- Top wall of a straight piece of rectangular waveguide that carries 100 kW at 915 MHz.
- Datum: the middle of the piece, with x toward the microwave source.
- Two side walls of weldable aluminium stand under it, with inner faces 247.65 mm and outer faces 255.65 mm apart.
- End flanges close it off, with their backs 414 mm apart.
- Filtered air, not dried, enters at x = 80 mm and its pressure is sensed at x = 150 mm, both on the centre line. Each port has a round aluminium boss, 22 mm across, on the outside.
- Wall current flows over the inner face, so joints must be continuous. No microwaves may escape through the ports.
- Five a year.

The roof is a flat rectangle, 414 × 255.65 mm. It covers the tops of both side walls and ends flush with their outer faces, so each long seam is an outside corner that can be TIG welded without reaching into the guide. The ends butt against the flanges.

Aluminium 5052 conducts the wall current well and welds cleanly. The sheet is 4 mm thick.

The two air holes are only 6 mm across. A round hole of that size passes waves shorter than about 10 mm, and the wave here is 328 mm long, so almost nothing gets out. The bosses are welded over the holes and carry the threads, because 4 mm of sheet gives a thread only a few turns.

Laser cutting gives outline and holes in one go, with no coating afterwards.

The model, in CadQuery:

```python
"""Tuner roof."""

import cadquery as cq


def grid(xs, ys):
    return [(x, y) for x in xs for y in ys]


GUIDE_A = 247.65
GUIDE_T = 4
OUTER_A = GUIDE_A + 2 * GUIDE_T
FLANGE_T = 15
HORN_X = -840
TEE_STUB = 280
AIR_PORT_X = 80
SENSE_PORT_X = 150
AIR_HOLE = 6
WINDOW_T = 10
IRIS_T = 4
IRIS_COUNT = 2
TUNER_X = HORN_X + TEE_STUB + WINDOW_T + IRIS_COUNT * IRIS_T
MAIN_GUIDE_X = -98
TUNER_L = MAIN_GUIDE_X - TUNER_X - 2 * FLANGE_T


def plain_plate(length, width, t, *drilled):
    """A rectangle about its middle, with sets of holes (diameter, spots)."""
    plate = cq.Workplane("XY").rect(length, width)
    for d, spots in drilled:
        plate = plate.pushPoints(spots).circle(d / 2)
    return plate.extrude(t)


result = plain_plate(TUNER_L, OUTER_A, GUIDE_T, (AIR_HOLE, grid((AIR_PORT_X, SENSE_PORT_X), [0])))
```
